Design the member that joins two opposite legs of a shower stool under its seat, 60,000 a year, for wet use and low weight. Take the seat's centre, at the level where the member's axis meets the seat's channels, as datum: the seat bears from 100 to 185 mm out, with a vertical M6 screw 147 mm out on each side that may stand 0.74 mm off, and leaves 15 mm of extra height over the middle 196 mm. A second 25 mm tube crosses below at 84°, its axis 13 mm under the datum, with a 2 mm gap between and an M6 rivet nut of 9 mm body to be held above it. Each leg, of 25.6 mm bore, leans out 12° to a foot 289 mm out and 302 mm down; measured up its axis from the floor, the member ends at 19.5 mm, a 7.5 mm sprung pin points inward at 55 mm, a plug's 3 mm wide barbs catch crosswise at 29.5 mm, and the leg's collar reaches 268 mm. Fully extended, the foot is 326 mm out and pushes up with 499 N on a floor without grip.

The worst section is at the outer screw holes: 499 N x (326 − 147) mm = 89 Nm. A 25 x 2 mm tube drilled 8 mm through keeps 462 mm³ there, so it sees 193 MPa. 6061-T6 yields at about 240 MPa; a 1.5 mm wall would reach 239 MPa. Aluminium keeps the weight down, and anodising protects it in the wet.

One tube is bent into a U, with a 50 mm radius at every bend. That is twice the tube's diameter and stretches the outer wall of the corners by about 25%, which would crack T6, so the tube is bent over a mandrel in the softer T4 temper and aged to T6 afterwards. The corner bends start just above the collars. Four shallow bends lift the middle by 14 mm, which clears the crossing tube by the 2 mm asked and stays within the seat's 15 mm.

The 8 mm screw holes leave 1 mm of float round an M6 screw. The rivet nut's 9 mm hole pierces only the lower wall. Near each end an 8 mm hole passes the pin, and a 5 mm cross hole catches the plug's barbs.

The model, in CadQuery:

```python
"""Upper frame."""

import math
import cadquery as cq

TUBE_D = 25
TUBE_WALL = 2
SPAN_Z = 302
BEND_R = 50
SPLAY = 12
FOOT_REACH = 289
JOG_IN, JOG_OUT, HUMP = 30, 90, 14  # the tubes pass each other by shallow bends
SCREW_REACH = 147
FLOAT_HOLE = 8
NUT_D = 9
HOLE_S = 55
LEG_HOLE = 7.8
BUTTON_HOLE = 8  # in the frame
OVERTRAVEL = 1.5  # past the lowest setting
CATCH_HOLE = 5
CATCH_END = 10
PLUG_RIM_H = 3
SOCKET_S = 8
KEY_H = 5
DISC_T = 2
BUTTON_D = 7.5
BORE = TUBE_D - 2 * TUBE_WALL
LEG_S = SOCKET_S + DISC_T
TUBE_END_S = LEG_S + KEY_H + OVERTRAVEL + PLUG_RIM_H
BUTTON_S = HOLE_S + (LEG_HOLE - BUTTON_D) / 2  # it lies at the top of both holes, and swings into the play below
BUTTON_HOLE_S = BUTTON_S - (BUTTON_HOLE - BUTTON_D) / 2
CORNER_X = FOOT_REACH - SPAN_Z * math.tan(math.radians(SPLAY))
LEG_FRAME = cq.Location((-FOOT_REACH, 0, 0), (0, SPLAY, 0))  # z up the leg, x inward


def frame_corners(jog):
    """The corners (x, z) of a U's centre line, about the middle of its span."""
    end_x, _, end_z = (LEG_FRAME * cq.Location((0, 0, TUBE_END_S))).toTuple()[0]
    half = [(end_x, end_z - SPAN_Z), (-CORNER_X, 0), (-JOG_OUT, 0), (-JOG_IN, jog)]
    return half + [(-x, z) for x, z in reversed(half)]


def make_frame(jog):
    leg = cq.Location((0, 0, -SPAN_Z)) * LEG_FRAME
    path = cq.Wire.makePolygon([cq.Vector(x, 0, z) for x, z in frame_corners(jog)]).fillet(BEND_R)
    tube = (
        cq.Workplane(cq.Plane(leg * cq.Location((0, 0, TUBE_END_S))))
        .circle(TUBE_D / 2)
        .circle(BORE / 2)
        .sweep(path)
    )
    screw_holes = (
        cq.Workplane("XY")
        .pushPoints([(-SCREW_REACH, 0), (SCREW_REACH, 0)])
        .circle(FLOAT_HOLE / 2)
        .extrude(TUBE_D, both=True)
    )
    button_hole = cq.Workplane("YZ").center(0, BUTTON_HOLE_S).circle(BUTTON_HOLE / 2).extrude(TUBE_D)
    catch_hole = (
        cq.Workplane("XZ")
        .center(0, TUBE_END_S + CATCH_END)
        .circle(CATCH_HOLE / 2)
        .extrude(TUBE_D, both=True)
    )
    frame = tube.cut(screw_holes)
    for hole in (button_hole, catch_hole):
        tool = cq.Workplane(obj=hole.val().moved(leg))
        frame = frame.cut(tool).cut(tool.rotate((0, 0, 0), (0, 0, 1), 180))
    return frame


nut_hole = cq.Workplane("XY", origin=(0, 0, HUMP)).circle(NUT_D / 2).extrude(-TUBE_D)

result = make_frame(HUMP).cut(nut_hole)
```
